At each end of an etcher's spray chamber, a partition lets boards through but keeps the spray in. Measured back from the front wall, and up or down from the boards' underside, it meets an inner wall at 422 mm and a roof at 190 up, which at the exit end is open above it from 15 to 405 back, under a hatch lid at 195 up; the inner wall has a slot 10.2 mm wide and 10 deep, from 155 up to its top edge; a roller rail, 15 mm thick, crosses at 25 to 40 back, from 40 down to 26 up, and must be held level with its partner on the inner wall under about 30 N of rollers; two rubber lips, centred at 230 back, yield into the passage over 340 mm, held by M4 screws 100 mm apart, four each at 45 down and 155 up; spray headers lie 120 up and down. A hand must pass through, ferric chloride reaches 50 °C, and 60 are needed yearly.

Each partition also sets the height of the roller rail, so I rout it in one set-up from 10 mm PVC sheet, which resists the etchant and can be welded to its neighbours.

It is 422 mm wide and 342 mm high, and ends 152 mm under the boards, below the lower headers, so no nozzle sprays under it. At the exit end a plain top edge would stop 5 mm short of the hatch lid over 390 mm, and spray that strikes the lid could pass over it. There the edge rises in a step 4 mm high, from 19 to 401 mm back, routed from the same sheet. It leaves 1 mm for the lid to sag, and 4 mm at each end, where the cutter's radius must clear the roof. Of 5 × 390 = 1950 mm², at most 1 × 382 + 2 × 4 × 5 = 422 mm² stay open, and a little spray can still creep through. The entry partition lies under the closed roof and has no step.

A tenon, 35 mm high and 9.5 mm long, hangs in the inner wall's slot. 10 mm sheet may be 0.4 mm thicker, which the slot, 10.2 mm wide, wouldn't take, so the tenon is skimmed to 10 mm in the same set-up. The rail's 15 mm sheet may be 0.5 mm thicker, so its cut-out is 15.7 mm wide, which leaves the thickest sheet 0.1 mm of play on each side. The extra width lies in front: the rail is clamped against the cut-out's back edge, and the weld fills the gap before it, up to 1.2 mm with sheet 0.5 mm too thin. Above and below the rail, where its height is set, the play is 0.1 mm. The tenon sets the height at the back alone. With 0.5 mm of room between the walls the partition tips, and the rail, 390 mm from the tenon, drops by 0.5 × 390 / 342 = 0.6 mm. The partition's whole back edge must therefore be clamped against the inner wall; the rail is then level while the partitions are welded to the walls. Reliefs at the corners keep the cutter's radius from holding either joint open.

The window is 344 mm wide, 2 mm more than the lips at each end, so that they can bend into it. It reaches from 30 mm under the boards to 140 mm over them, high enough for a hand. Eight M4 holes are tapped for the lips.

The model, in build123d, is the exit partition; with `AT_EXIT` set to False it is the entry one:

```python
"""Partition. Ends the spray chamber. Hung by its tenon in the inner wall's top edge, it holds the front rail level with the rear one. A hand passes its window.

Drawn with x toward the back and y up: the front wall's inner face is at x = 15, the boards' underside at y = 650."""

from build123d import *

def grid(us, vs):
    return [(u, v) for u in us for v in vs]


def moved(points, to):
    return [(u + to[0], v + to[1]) for u, v in points]


def about(middle, half):
    return middle - half, middle + half


def grown(box, by):
    return box[0] - by, box[1] + by, box[2] - by, box[3] + by


T = 10  # the tenon is skimmed to this where the sheet is thicker
THICK = 15
THICK_OVER = 0.5  # by which sheet of 15 may be thicker
ROUT_R = 3.5  # inside corners, for a cutter of 6
SEAM = 0.5
LEDGE = 5
LEFT = LEDGE
FRONT = LEDGE
IN_LEFT = LEFT + T
IN_FRONT = FRONT + T
MID, INNER = 608, 437  # outer face of the wall at the rail's exit end, wet face of the inner wall
IN_MID = MID - T
OVERHANG = 498
ROOF = 850
CEILING = ROOF - T
AT_EXIT = True  # False for the entry partition, which lies under the closed roof
HATCH = (30, 420)  # the roof's opening over the exit partition
STEP, STEP_H = (HATCH[0] + ROUT_R + SEAM, HATCH[1] - ROUT_R - SEAM), 4  # rises into the opening, to 1 under its lid
LANE, PASS = 245, 650  # the board's middle and underside
ROLLER_D = 30
NIP = (0.7, 3.3)  # between the rollers of a pair, at rest and with the upper one fully lifted: boards of 0.8 to 3.2
LOWER_Z = PASS - ROLLER_D / 2
UPPER_Z = [PASS + gap + ROLLER_D / 2 for gap in NIP]
RUN = 0.1
SLIDE = 0.2
SLOT_WIDTHS = (12, 16)
FLOATING_D = SLOT_WIDTHS[1] - SLIDE
RAIL_TOP = UPPER_Z[1] + FLOATING_D / 2
FRONT_RAIL, FRONT_RAIL_Y = (IN_LEFT, IN_MID, 610, RAIL_TOP), 55
WIPER_L = 340
WIPER_Z, WIPER_SCREWS = (LOWER_Z - 30, 805), grid((-150, -50, 50, 150), [0])  # heights of the lower and the upper lip's screws, and their places along a lip
WIPER_WINDOW = (*about(LANE, WIPER_L / 2 + 2), WIPER_Z[0] + 15, WIPER_Z[1] - 15)
WIPER_BOLTS = [at for z in WIPER_Z for at in moved(WIPER_SCREWS, (LANE, z))]
TENON_Z = 805
RELIEF_W = 8


def outline(*points):
    """A closed outline through (u, v), or (u, v, corner radius)."""
    Polygon(*(p[:2] for p in points), align=None)
    for u, v, radius in (p for p in points if len(p) == 3):
        fillet(vertices().sort_by_distance((u, v, 0))[0], radius)


def rect(u0, u1, v0, v1, r=0, mode=Mode.ADD):
    with Locations(((u0 + u1) / 2, (v0 + v1) / 2)):
        if r:
            RectangleRounded(u1 - u0, v1 - v0, r, mode=mode)
        else:
            Rectangle(u1 - u0, v1 - v0, mode=mode)


def window(box, r=ROUT_R):
    rect(*box, r, Mode.SUBTRACT)


def mortise(box):
    """A seat for a sheet's square edge: the cutter runs out sideways at both ends."""
    left, right, low, high = grown(box, RUN)
    rect(left, right, low, high, mode=Mode.SUBTRACT)
    with Locations(*grid([(left + right) / 2], (low + ROUT_R, high - ROUT_R))):
        SlotCenterToCenter(right - left, 2 * ROUT_R, mode=Mode.SUBTRACT)


def tenon(edge, low, high):
    """The points of a tenon on an outline's right edge, with a relief for the cutter at each root."""
    root = edge - RELIEF_W / 2
    return [(edge, low - RELIEF_W), (root, low - RELIEF_W, ROUT_R), (root, low, ROUT_R), (edge + T - SEAM, low),
            (edge + T - SEAM, high), (root, high, ROUT_R), (root, high + RELIEF_W, ROUT_R), (edge, high + RELIEF_W)]


def hatch_step():
    """The points of the step under the hatch lid, with the cutter's radius at each foot, clear of the roof."""
    (front, rear), top = STEP, CEILING + STEP_H
    return [(rear, CEILING, ROUT_R), (rear, top), (front, top), (front, CEILING, ROUT_R)]


def holes(d, points):
    with Locations(*points):
        Circle(d / 2, mode=Mode.SUBTRACT)


with BuildPart() as p:
    with BuildSketch():
        outline((IN_FRONT, OVERHANG), (INNER, OVERHANG), *tenon(INNER, TENON_Z, CEILING)[:5], *(hatch_step() if AT_EXIT else []), (IN_FRONT, CEILING))
        window(WIPER_WINDOW)
        holes(4, WIPER_BOLTS)
        mortise((FRONT_RAIL_Y - THICK - THICK_OVER, FRONT_RAIL_Y, *FRONT_RAIL[2:]))  # the rail lies against its back edge
    extrude(amount=T)

result = p.part
```
